This is the middle body of a small servo motor: it holds the stator, joins the two end pieces and carries the winding's 64 W away. Positions are from its front face.

- Stator: a bonded steel ring, 54.08 to 54.16 mm outside, from 15.5 to 78.5 mm, inserted from the front and located lengthwise. It must not turn under 2.5 N m, although in service the housing outgrows it by 0.063 mm.
- Behind the stator, parts up to 52.7 mm across must pass.
- End pieces 122.5 mm apart, each with a 53.96 mm spigot, 4.5 mm long, carrying an O-ring.
- Front M3 screws at (26.2, -15.8), (15.8, 26.2), (-26.2, 15.8), (-15.8, -26.2), reaching 6 mm in.
- Rear M3 screws at (±26.2, ±14), reaching 7 mm in.
- A flat side for a 68 x 35 mm nameplate.
- Outside within a 70 mm circle.

Yearly need: 2,000.

The section is the same from end to end, so it is an extrusion in 6063-T6, sawn, then faced and bored from both ends. Aluminium carries the heat to the ends and outside.

A 58 mm square gives 2 mm of wall round the 54 mm bore but would be 82 mm over its corners. I notch them, with a 6 mm inside radius that keeps 1.9 mm of wall. The section then fits the 70 mm circle, its lobes take the M3 threads, and its flats are wide enough for the nameplate.

The stator is held by shrinkage alone, so its seat must be bored to 54 JS6, which is 53.99 to 54.01 mm. At 200 °C the bore grows by 54 × 23e-6 × 180 = 0.22 mm, more than the greatest interference of 0.17 mm. With the least, 0.07 mm, less the 0.063 mm lost in service, a 2 mm wall still grips at about 0.66 MPa, which holds about 23 N m at a friction of 0.12.

Behind the stator the bore steps to 53 mm, which forms a stop for it. The last 5.5 mm open again to 54 mm for the spigot. Both mouths are tapered to 54.6 mm to lead the O-rings in. Threads are 8.5 mm deep.

The part in FreeCAD (millimetres):

```python
"""Stator housing."""

import math
import FreeCAD as App
import Part
from FreeCAD import Vector

EDGE = 0.3  # broken edge
RING_AT = 20
RING_L = 31
FRAME, NOTCH_AT, NOTCH_R, CORNER_R = 58, 18.7, 6, 0.8
STATOR_D = 54
ORING_LAND = 1
SHIELD_AT, SHIELD_T = RING_AT + RING_L, 7.5
SHIELD_SCREW = (26.2, 15.8)
HOUSING_AT, HOUSING_L = SHIELD_AT + SHIELD_T, 122.5
HOUSING_BORE, REAR_SEAT_L, HOUSING_TAP_DEPTH = 53, 5.5, 8.5
REAR_SCREW = (26.2, 14)
SHEETS = 180
SHEET_T = 0.35
STACK_AT = 74
STACK_L = SHEETS * SHEET_T
PITCH = {2.5: 0.45, 3: 0.5, 4: 0.7, 5: 0.8}


def slope(angle):
    return math.tan(math.radians(angle))


def mirrored(x, y):
    return [(x, y), (-x, y), (-x, -y), (x, -y)]


def pinwheel(x, y):
    return [(x, -y), (y, x), (-x, y), (-y, -x)]


def turned(corners):
    """A solid turned about Z from its outline as (diameter, z)."""
    points = [Vector(d / 2, 0, z) for d, z in corners]
    face = Part.Face(Part.makePolygon(points + points[:1]))
    return face.revolve(Vector(0, 0, 0), Vector(0, 0, 1), 360)


def drilled_depth(thread, depth):
    return depth + 1.6 * PITCH[thread]


def tapped(thread, depth):
    """A blind tapped hole, with its mouth at z = 0, running to -z."""
    core, full = thread - PITCH[thread], drilled_depth(thread, depth)
    return turned([(0, 0), (thread, 0), (thread, -depth), (core, -depth), (core, -full), (0, -full - core / 2 * slope(20))])


def frame_corners():
    """The motor's section as (x, y, radius), counter-clockwise."""
    half, notch = FRAME / 2, NOTCH_AT
    quarter = [(half, notch, CORNER_R), (notch, notch, NOTCH_R), (notch, half, CORNER_R)]
    return [(x * c - y * s, x * s + y * c, r) for c, s in ((1, 0), (0, 1), (-1, 0), (0, -1)) for x, y, r in quarter]


def frame_section():
    corners = frame_corners()
    points = [Vector(x, y, 0) for x, y, r in corners]
    arcs = []
    for k, at in enumerate(points):
        r = corners[k][2]
        back = (points[k - 1] - at).normalize()
        ahead = (points[(k + 1) % len(points)] - at).normalize()
        # every corner is square, so the arc starts and ends one radius from it
        middle = at + (back + ahead) * (r * (1 - math.sqrt(0.5)))
        arcs.append((at + back * r, middle, at + ahead * r))
    edges = []
    for k, (start, middle, end) in enumerate(arcs):
        edges.append(Part.Arc(start, middle, end).toShape())
        edges.append(Part.LineSegment(end, arcs[(k + 1) % len(arcs)][0]).toShape())
    return Part.Face(Part.Wire(edges))


STATOR_SEAT_L = STACK_AT + STACK_L - HOUSING_AT
HOUSING_INSIDE = [
    (STATOR_D + 2 * EDGE, 0), (STATOR_D, ORING_LAND - 0.2), (STATOR_D, STATOR_SEAT_L), (HOUSING_BORE, STATOR_SEAT_L),
    (HOUSING_BORE, HOUSING_L - REAR_SEAT_L), (STATOR_D, HOUSING_L - REAR_SEAT_L), (STATOR_D, HOUSING_L - ORING_LAND + 0.2), (STATOR_D + 2 * EDGE, HOUSING_L)]

housing = frame_section().extrude(Vector(0, 0, HOUSING_L))
housing = housing.cut(turned([(0, 0), *HOUSING_INSIDE, (0, HOUSING_L)]))

rear_tap = tapped(3, HOUSING_TAP_DEPTH)
shield_tap = rear_tap.rotated(Vector(0, 0, 0), Vector(1, 0, 0), 180)
taps = [shield_tap.translated(Vector(x, y, 0)) for x, y in pinwheel(*SHIELD_SCREW)]
taps += [rear_tap.translated(Vector(x, y, HOUSING_L)) for x, y in mirrored(*REAR_SCREW)]
housing = housing.cut(taps)

result = housing
Part.show(result)
```
